Tilting frame of a welding positioner; it carries the turning spindle and its drive. Datum: where tilt axis (x) and spindle (z) cross; front -y.

- Pivots: steel tails of 14.9 mm on the tilt axis, joined for good; their flanges sit 163 mm apart.
- Bearing housing: hangs from a face at z 16; spigot 40 mm, four M5 on a 52 mm circle, at 45 degrees.
- Motor bracket, also below: M4 at (-67, -2.5) and (-28.5, -58), adjustable by 1.6 mm along 211 degrees.
- Pinion, on the bracket's motor: turns at (-60, -36), its top at z 4. A 1.2 mm steel cover, clamped between frame and bracket, shuts the frame's window over it from below.
- Guard posts: M4 at (57.2, ±33) and (-57.2, 33).
- Brush holder: on a front face at y -72; 7 mm insulating bushes at x 5, z -13 and 4. A cable is tied near x -19.
- Stops, x 79.5 to 89.5 each side: meet an edge at z -17, 41 to 55 mm before the axis when level and behind it at 90 degrees.
- Load: 10 kg of work, 10 N m about the tilt axis.
- 3,000 a year.

Everything hangs from one level face or from a wall square to it, so a shallow inverted tray fits: 163 x 144 mm, in 3 mm S235, laser cut with four bends. The skirt stiffens the top and gives the pivots their walls.

The side walls end at z -17, so their own lower edges land on the stops and no extra piece is needed. The end walls go down to -20.5, which leaves metal below the lower brush-holder hole.

The housing's hole is 40.3 mm, so the spigot locates it. The bracket's two holes are slots with 1.6 mm of travel along the line between the gears. Brush-holder holes are 7.2 mm, for the bushes. A 5.5 mm hole in the front wall takes the cable tie.

The pivot holes are 15 mm, drilled with the other wall holes after bending, so that bending errors don't tilt the axis. The corners stay unwelded, with seams of 0.25 mm. A window opens at the front left, over the pinion; it must not stay open above turning gears, so the 1.2 mm cover goes on with the motor bracket. Powder coat follows the welding of the pivots.

The part in build123d (millimetres):

```python
"""Cradle."""

import math
from build123d import *

LOW = (Align.CENTER, Align.CENTER, Align.MIN)
HIGH = (Align.CENTER, Align.CENTER, Align.MAX)
SIDES = (-1, 1)  # left, right


def polar(r, angle):
    return r * math.cos(math.radians(angle)), r * math.sin(math.radians(angle))


SHEET, BEND_R = 3, 3
BEND = SHEET + BEND_R
CLEAR = {3: 3.4, 4: 4.5, 5: 5.5, 6: 6.6}  # clearance holes, medium
CRADLE_W = 163
TRUNNION_SEAT = 15
CRADLE_L, CRADLE_TOP, CRADLE_END_LOW, CRADLE_SIDE_LOW = 144, 19, -20.5, -17
SEAM = 0.25
WINDOW_X, WINDOW_Y = -42, (-56, -21)
SPARE_HOLE = (-19, -7.5)  # the welder's return is tied here, so that it doesn't hang on the brush
MOTOR_ANGLE = 211
BRACKET_X = (-76.5, -44)
BRACKET_Y = (-65, -18)
LEG_X = -74
LEG_W = 14
LEG_HOLE = 15.5
BRACKET_SCREWS = [(LEG_X + LEG_W / 2, BRACKET_Y[1] + LEG_HOLE), (BRACKET_X[1] + LEG_HOLE, BRACKET_Y[0] + LEG_W / 2)]
BRACKET_PLAY = 1.6  # these slots set the gears' backlash; a hex key reaches their screws from above, through slots in the turning table that the spindle carries
POST_R = 66
GUARD_POSTS = [polar(POST_R, angle) for angle in (30, 330, 150)]  # the last one carries the motor cord's clip
HOUSING_D = 40
HOUSING_PCD = 52
BOLT_BUSH_HOLE = 7.2
HOLDER_X, HOLDER_Z = 5, -8
HOLDER_BOLTS = (-5, 12)


def bent(path, t, r):
    """Section of a sheet t thick that lies left of the path, with the inner radius r at each bend."""
    near = [Vector(*p) for p in path]
    normals = [(b - a).normalized().rotate(Axis.Z, 90) for a, b in zip(near, near[1:])]
    pairs = list(zip(normals[:1] + normals, normals + normals[-1:]))
    far = [p + (a + b) * t / (1 + a.dot(b)) for p, (a, b) in zip(near, pairs)]
    with BuildSketch(mode=Mode.PRIVATE) as section:
        Polygon(*near, *far[::-1], align=None)
        for p, q, (a, b) in list(zip(near, far, pairs))[1:-1]:
            outer, inner = (p, q) if a.cross(b).Z > 0 else (q, p)
            fillet(section.vertices().sort_by_distance(inner)[0], r)
            fillet(section.vertices().sort_by_distance(outer)[0], r + t)
    return section.sketch


def cradle_mitres(x, y, flat):
    """What is cut from the bends of the end walls, so that they reach over the corners."""
    with BuildSketch(mode=Mode.PRIVATE) as wedge:
        Polygon((1, 0), (2 * BEND, 0), (0, 2 * BEND), (0, 1), align=None)
    with BuildPart(mode=Mode.PRIVATE) as mitres:
        add(Plane((x - BEND, y - BEND, flat), x_dir=(0, 0, 1), z_dir=(1, 0, 0)) * Solid.extrude_linear_with_rotation(wedge.face(), (0, 0, 0), (0, 0, BEND), -90))
        mirror(about=Plane.XZ)
        mirror(about=Plane.YZ)
    return mitres.part


x, y, flat = CRADLE_W / 2, CRADLE_L / 2, CRADLE_TOP - BEND
sides = bent([(x, CRADLE_SIDE_LOW), (x, CRADLE_TOP), (-x, CRADLE_TOP), (-x, CRADLE_SIDE_LOW)], SHEET, BEND_R)
ends = bent([(y, CRADLE_END_LOW), (y, CRADLE_TOP), (-y, CRADLE_TOP), (-y, CRADLE_END_LOW)], SHEET, BEND_R)
with BuildPart() as cradle:
    extrude(Plane.YZ * ends, amount=x, both=True)
    with Locations(*[(side * (x - BEND / 2), 0, flat) for side in SIDES]):
        Box(BEND, CRADLE_L - 2 * BEND, BEND, align=LOW, mode=Mode.SUBTRACT)
    add(cradle_mitres(x, y, flat), mode=Mode.SUBTRACT)
    extrude(Plane.XZ * sides, amount=y - BEND - SEAM, both=True)
    with Locations(*[(side * (x - SHEET / 2), 0, flat) for side in SIDES]):
        Box(SHEET, CRADLE_L - 2 * (SHEET + SEAM), flat - CRADLE_SIDE_LOW, align=HIGH)
    with BuildSketch(Plane.XY.offset(flat)):
        with Locations((WINDOW_X, WINDOW_Y[0])):  # the window over the pinion
            window = Rectangle(WINDOW_X + x - BEND, WINDOW_Y[1] - WINDOW_Y[0], align=(Align.MAX, Align.MIN))
        fillet(window.vertices().group_by(Axis.X)[-1], 1.5)
        Circle(HOUSING_D / 2 + 0.15)
        with PolarLocations(HOUSING_PCD / 2, 4, start_angle=45):
            Circle(CLEAR[5] / 2)
        with Locations(*GUARD_POSTS):
            Circle(CLEAR[4] / 2)
        with Locations(*BRACKET_SCREWS):
            SlotCenterToCenter(BRACKET_PLAY, CLEAR[4], rotation=MOTOR_ANGLE)
    extrude(amount=BEND, mode=Mode.SUBTRACT)
    with BuildSketch(Plane.XZ.offset(-WINDOW_Y[0])):  # the window runs on to the middle of the bend
        Polygon((BEND - x, flat), (BEND - x, CRADLE_TOP + 1), (-x - 1, CRADLE_TOP + 1), align=None)
    extrude(amount=WINDOW_Y[0] - WINDOW_Y[1], mode=Mode.SUBTRACT)
    with BuildSketch(Plane.YZ):
        Circle(TRUNNION_SEAT / 2)
    extrude(amount=x, both=True, mode=Mode.SUBTRACT)
    with BuildSketch(Plane.XZ.offset(y)):
        with Locations(SPARE_HOLE):
            Circle(CLEAR[5] / 2)
        with Locations(*[(HOLDER_X, HOLDER_Z + z) for z in HOLDER_BOLTS]):
            Circle(BOLT_BUSH_HOLE / 2)
    extrude(amount=-SHEET, mode=Mode.SUBTRACT)

result = cradle.part
```
